- Leads an engine's cooling air round its muffler and out through the bottom of a drone, away from plastic shell and frame.
- Datum: underside of the upper frame plate, at the middle of its air window (100 mm wide, 96 mm long). y runs aft, z up.
- M3 nuts in that plate: x = ±42, at y = -61 and y = 60.
- Muffler: 48 mm across, 92 mm long, lying crosswise at y = 18, z = -29.5. Its tailpipe points down and out.
- The lower frame plate, at z = -35 to -37, is cut away between x = ±65 from y = -73 aft.
- The plastic shell's skin runs from about z = -79 at y = -68 up to z = -48 at y = 67. Its opening is 130 × 145 mm.
- Air: 0.05 kg/s, up to 110 °C; engine vibration.
- 100 a year.

The duct must stand 110 °C air and a hotter muffler beside it, and weigh little. I take 0.6 mm 5052 sheet, which bends well, cut on the laser with its four walls bent down.

The box is 120 mm wide and 135 mm long. This leaves 5 mm to the lower plate and to the edge of the shell's opening, and 13 mm between the muffler's ends and the side walls. The top repeats the plate's 100 × 96 mm window, and four 3.4 mm holes beyond the window's ends take the screws.

The lower edge follows the shell's slope, 79.5 mm down at the front and 50.5 mm at the rear, just outside the skin. If the walls ended inside, hot air would spread between shell and frame. The corners stay open by the width of the bends, so the blank folds without welding.

The model, in build123d:

```python
"""Heat shield, in the drone's own coordinates: the brief's datum lies at x = 0, y = 238, z = 17.5."""

import math
from collections import namedtuple
from build123d import *

ROOT_H, PLATE_T = 35, 2
DECK = ROOT_H / 2 + PLATE_T
WINDOW_R = 8
DUCT_WINDOW = (0, 238, 100, 96)
SHIELD_W = 120
SHIELD_T = 0.6
SHIELD_R = 1
SHIELD_FEET = [(42, 177), (42, 298)]
SHIELD_EDGE = [(170, -62), (176, -62), (250, -52), (301, -33), (305, -33)]  # its lower edge from the side, just outside the belly
SHIELD_FRONT, SHIELD_REAR = SHIELD_EDGE[0][0], SHIELD_EDGE[-1][0]
Bore = namedtuple("Bore", "at out d depth kind")  # kind: through, blind, flat, tap, tap through, ream, seat, sunk
PITCH = {2.5: 0.45, 3: 0.5, 4: 0.7, 5: 0.8, 8: 1.25}
X, Y, Z = Vector(1, 0, 0), Vector(0, 1, 0), Vector(0, 0, 1)
SINK = 2.24  # an ISO 10642 head, in screw diameters


def bores(points, out, d, depth, kind="through"):
    return [Bore(Vector(p), Vector(out).normalized(), d, depth, kind) for p in points]


def rod(a, b, d):
    a, b = Vector(a), Vector(b)
    return Solid.make_cylinder(d / 2, (b - a).length, Plane(a, z_dir=b - a))


def tap_drill_depth(b):
    return b.depth + 3 * PITCH[b.d]


def drill(*tables):
    """Cuts these holes in the piece that is being built."""
    for table in tables:
        add([rod(b.at + b.out * 0.5, b.at - b.out * b.depth, b.d) for b in table], mode=Mode.SUBTRACT)
        for b in table:
            if b.kind == "tap":
                add(rod(b.at, b.at - b.out * tap_drill_depth(b), b.d - PITCH[b.d]), mode=Mode.SUBTRACT)
            if b.kind == "sunk":
                head = SINK * math.floor(b.d) / 2
                add(Solid.make_cone(head, 0, head, Plane(b.at, z_dir=-b.out)), mode=Mode.SUBTRACT)


def pair(points, z=None):
    """The points, and their mirror images across the centre line."""
    return [(s * p[0], *p[1:], *(() if z is None else (z,))) for p in points for s in ((1, -1) if p[0] else (1,))]


def rounded(points, r):
    face = Face(Wire.make_polygon(points))
    face = face if face.normal_at().Z > 0 else Face(Wire.make_polygon(points[::-1]))
    return face.fillet_2d(r, face.vertices()) if r else face


def prism(face, plane, start, end):
    return Solid.extrude(plane.offset(start) * face, plane.z_dir * (end - start))


def windows(table, r=WINDOW_R):
    return [Pos(x, y) * rounded([(-w / 2, -h / 2), (w / 2, -h / 2), (w / 2, h / 2), (-w / 2, h / 2)], min(r, w / 2 - 0.2, h / 2 - 0.2)) for x, y, w, h in table]


def bent_strip(plane, points, thickness, r):
    """The section of a bent sheet along the corners of its middle line; r is the inner radius."""
    with BuildSketch(plane) as strip:
        with BuildLine():
            FilletPolyline(*points, radius=r + thickness / 2)
        trace(line_width=thickness)
    return strip.sketch


SHIELD_Z = DECK - PLATE_T - SHIELD_T
SHIELD_HOLES = bores(pair(SHIELD_FEET, SHIELD_Z), -Z, 3.4, SHIELD_T)

top, side, bend, bottom = SHIELD_Z + SHIELD_T / 2, (SHIELD_W - SHIELD_T) / 2, SHIELD_T + SHIELD_R, SHIELD_EDGE[0][1]
front, rear = SHIELD_FRONT + SHIELD_T / 2, SHIELD_REAR - SHIELD_T / 2
with BuildPart() as shield:
    extrude(bent_strip(Plane.YZ, [(front, bottom), (front, top), (rear, top), (rear, bottom)], SHIELD_T, SHIELD_R), amount=SHIELD_W / 2 - bend, dir=X, both=True)
    extrude(bent_strip(Plane.XZ.offset(-SHIELD_FRONT - bend), [(side, bottom), (side, top), (-side, top), (-side, bottom)], SHIELD_T, SHIELD_R),
            amount=SHIELD_REAR - SHIELD_FRONT - 2 * bend, dir=Y)
    add(prism(rounded([*SHIELD_EDGE, (SHIELD_REAR, DECK), (SHIELD_FRONT, DECK)], 0), Plane.YZ, -SHIELD_W, SHIELD_W), mode=Mode.INTERSECT)
    add(prism(windows([DUCT_WINDOW])[0], Plane.XY, SHIELD_Z, DECK), mode=Mode.SUBTRACT)
    drill(SHIELD_HOLES)

result = shield.part
```
